A folding crank on a small handwheel needs a core that carries its grip. It stands upright for winding and folds 90° inward, flat into the wheel. Lengths are from the pivot axis.

- Pivot: a 2.5 mm spring pin across a slot 6.1 mm wide. The slot's floor is 3.05 below the axis and must stop the crank upright.
- A sleeve with a 5.1 mm bore slides on the crank from 3.5 upward, pushed down by a 24 N spring that bears on the grip.
- The grip turns freely. It runs from 15.5 to 34.5, with a bore of 4.5 narrowing to 4.2 mm and an inner seat at 28.5 for the head of an M2.5 screw.
- A user may push the grip sideways with 100 N, anywhere along it.
- Outdoors or in damp pump rooms, -5 to 45 °C.
- 5,000 a year.

100 N at the grip's tip sets the material. The tip is 19.3 mm above the shoulder where the neck begins, so a 4 mm neck sees 32 x 1,930 / (π x 4³) = 307 MPa. Annealed 303 stainless yields at about 240 MPa. I use 17-4PH, which is much stronger and also resists rust.

The pin is turned in three steps. An 8 mm end is milled to a 6 mm square knuckle for the slot, with a 2.6 mm hole for the pivot. A 5 mm length guides the sleeve. The 4 mm neck lets the grip turn and ends at 28.5 mm, level with the grip's seat, so the screw clamps on the pin and not on the grip. Its M2.5 thread is 6 mm deep.

The knuckle's foot is different on its two sides. The outer heel is square and meets the slot's floor when the crank is upright. The inner toe is rounded at 3 mm, so it can roll past the floor as the crank folds.

The model, in OpenSCAD:

```openscad
// Crank pin. The knuckle's square heel stops it upright; its rounded toe lets it fold.

$fn = 96;

KNUCKLE = 6;
CRANK_D = 5;
CRANK_PIVOT = 2.5;
GRIP_Z = 15.5;
GRIP_SEAT = 13;
GRIP_TAP = [2.5, 6];
eps = 0.01;

// What a cutter takes off a shaft to leave a square.
module flats(across) {
    difference() {
        square(40, center = true);
        square(across, center = true);
    }
}

CRANK_PROFILE = [
    [0, -3], [4, -3], [4, 3], [CRANK_D / 2, 3],
    [CRANK_D / 2, GRIP_Z - 0.3], [2, GRIP_Z - 0.3],
    [2, GRIP_Z + GRIP_SEAT], [0, GRIP_Z + GRIP_SEAT]
];

half = KNUCKLE / 2;

difference() {
    rotate_extrude() polygon(CRANK_PROFILE);

    // square knuckle
    translate([0, 0, -half - eps])
        linear_extrude(KNUCKLE + 2 * eps) flats(KNUCKLE);

    // rounded toe
    rotate([90, 0, 0])
        linear_extrude(2 * KNUCKLE, center = true)
            difference() {
                translate([-KNUCKLE, -KNUCKLE]) square(KNUCKLE);
                circle(half);
            }

    // pivot hole
    rotate([90, 0, 0])
        cylinder(d = CRANK_PIVOT + 0.1, h = 10, center = true);

    // grip screw hole
    translate([0, 0, GRIP_Z + GRIP_SEAT - GRIP_TAP[1]])
        cylinder(d = GRIP_TAP[0], h = GRIP_TAP[1] + eps);
}
```
